A mains supply that slides out of its dock has two 3.2 mm ports in its nose, 16 mm apart and 13 mm above its underside, with contacts behind them that may be live at 170 V peak; a shutter must close both ports whenever the supply is undocked. It slides upright in a space 25.6 mm wide and about 2 mm deep, starting 2 mm behind the nose's face, between a floor at 2 mm and a ceiling at 22 mm; the guides at its sides and rear corners end at 13 mm, and between them its rear is open above 7.4 mm. On docking, two 33° ramps, each 2.5 mm wide and 4 mm from the middle, raise its foot to 6 mm, with 3.6 mm of that lift done when 2.5 mm pins arrive; a spring of 3 mm bore, 5.9 mm behind the nose's face and 9 mm long when squeezed, returns it with about 0.3 to 0.6 N, in 2,000 supplies a year.

With so weak a spring, the shutter must not stick. I mould it in PA6, which slides well on other plastics, in a V0 grade because it sits beside live contacts. It is a plate 25 mm wide and 1.5 mm thick, loose in its track.

Two slots, 3.5 mm wide and open at the bottom, let the pins through when it is up. At 3.6 mm of lift their round tops already clear the pins by 0.1 mm, and at the full 4 mm by 0.5 mm. When it is down, solid plate covers heights from 10.7 to 15.5 mm, while the ports span 11.4 to 14.6 mm.

The middle leg is 12.5 mm wide, so both ramps bear on it. Its front edge is bevelled at 42°, steeper than the ramps, which therefore meet the foot behind the edge and cannot catch it.

A short arm to the rear carries the spring on a 2.7 mm peg, 5 mm high, which keeps the spring upright beside the plate.

The model, in build123d:

```python
"""Shutter. Drawn lifted, with its two slots open to the pins.

x is from the supply's middle and z from its underside; the nose's face is at y = -30.3, and +y points to the rear.
"""

from build123d import *

DRAFT, RIB_DRAFT = 1, 0.6
SIDES = (-1, 1)
CUT = Mode.SUBTRACT
RAMP_H = 6
PIN_X = 8
SEAM_Z = 13
SHUTTER_W, SHUTTER_T, SHUTTER_Y, SHUTTER_TOP, SHUTTER_SLOT = 25, 1.5, -27.2, 19.5, 3.5
SPRING_D = 3.5
SPRING_Y = -24.4


def drafted(sketch, z0, z1, angle=DRAFT, mode=Mode.ADD, end_r=0):
    """A plan sketch extruded from z0 to z1, narrowing on the way; end_r rounds the edges at z1."""
    for face in sketch.faces():
        with BuildPart() as prism:
            extrude(Pos(0, 0, z0) * face, z1 - z0, dir=(0, 0, 1))
            if angle:
                draft(prism.faces().filter_by(Plane.XY, reverse=True), Plane.XY.offset(z0), angle if z1 > z0 else -angle)
            if end_r:
                fillet(prism.edges().group_by(Axis.Z)[-1 if z1 > z0 else 0], end_r)
        add(prism.part, mode=mode)


def block(x0, x1, y0, y1, z0, z1, angle=DRAFT, r=0, end_r=0, mode=Mode.ADD):
    """A drafted block, its plan given at z0."""
    with BuildSketch() as plan:
        with Locations(((x0 + x1) / 2, (y0 + y1) / 2)):
            Rectangle(abs(x1 - x0), abs(y1 - y0))
        if r:
            fillet(plan.vertices(), r)
    drafted(plan.sketch, z0, z1, angle, mode, end_r)


def rounds(places, d, z0, z1, angle=0, mode=Mode.ADD):
    """Upright bosses, pins or holes, d across at z0."""
    with BuildSketch() as plan:
        with Locations(*places):
            Circle(d / 2)
    drafted(plan.sketch, z0, z1, angle, mode)


def across(points, x0, x1, mode=Mode.ADD):
    """A side profile of (y, z) points, extruded from x0 to x1."""
    with BuildSketch(Plane.YZ.offset(x0)) as side:
        Polygon(*points, align=None)
    extrude(side.sketch, x1 - x0, dir=(1, 0, 0), mode=mode)


def lengthwise(places, d, y0, y1, mode=Mode.ADD):
    """Pins or holes along y, at (x, z) places."""
    with BuildSketch(Plane.XZ.offset(-y0)) as end:
        with Locations(*places):
            Circle(d / 2)
    extrude(end.sketch, y0 - y1, mode=mode)


x, front, back = SHUTTER_W / 2, SHUTTER_Y - SHUTTER_T / 2, SHUTTER_Y + SHUTTER_T / 2
slot = SHUTTER_SLOT / 2
with BuildPart() as shutter:
    block(-x, x, front, back, SEAM_Z, SHUTTER_TOP, RIB_DRAFT)
    lengthwise([(s * PIN_X, SEAM_Z) for s in SIDES], 2 * slot, front, back, CUT)
    for left, right in ((-x, -PIN_X - slot), (slot - PIN_X, PIN_X - slot), (PIN_X + slot, x)):
        block(left, right, front, back, SEAM_Z, RAMP_H, RIB_DRAFT)
    across([(front, RAMP_H), (front + 0.9, RAMP_H), (front, RAMP_H + 0.8)], -x, x, CUT)
    block(-2, 2, SHUTTER_Y, SPRING_Y + 2, SEAM_Z, SEAM_Z - SHUTTER_T)
    rounds([(0, SPRING_Y)], SPRING_D - 0.8, SEAM_Z, SEAM_Z + 5, DRAFT)

result = shutter.part
```
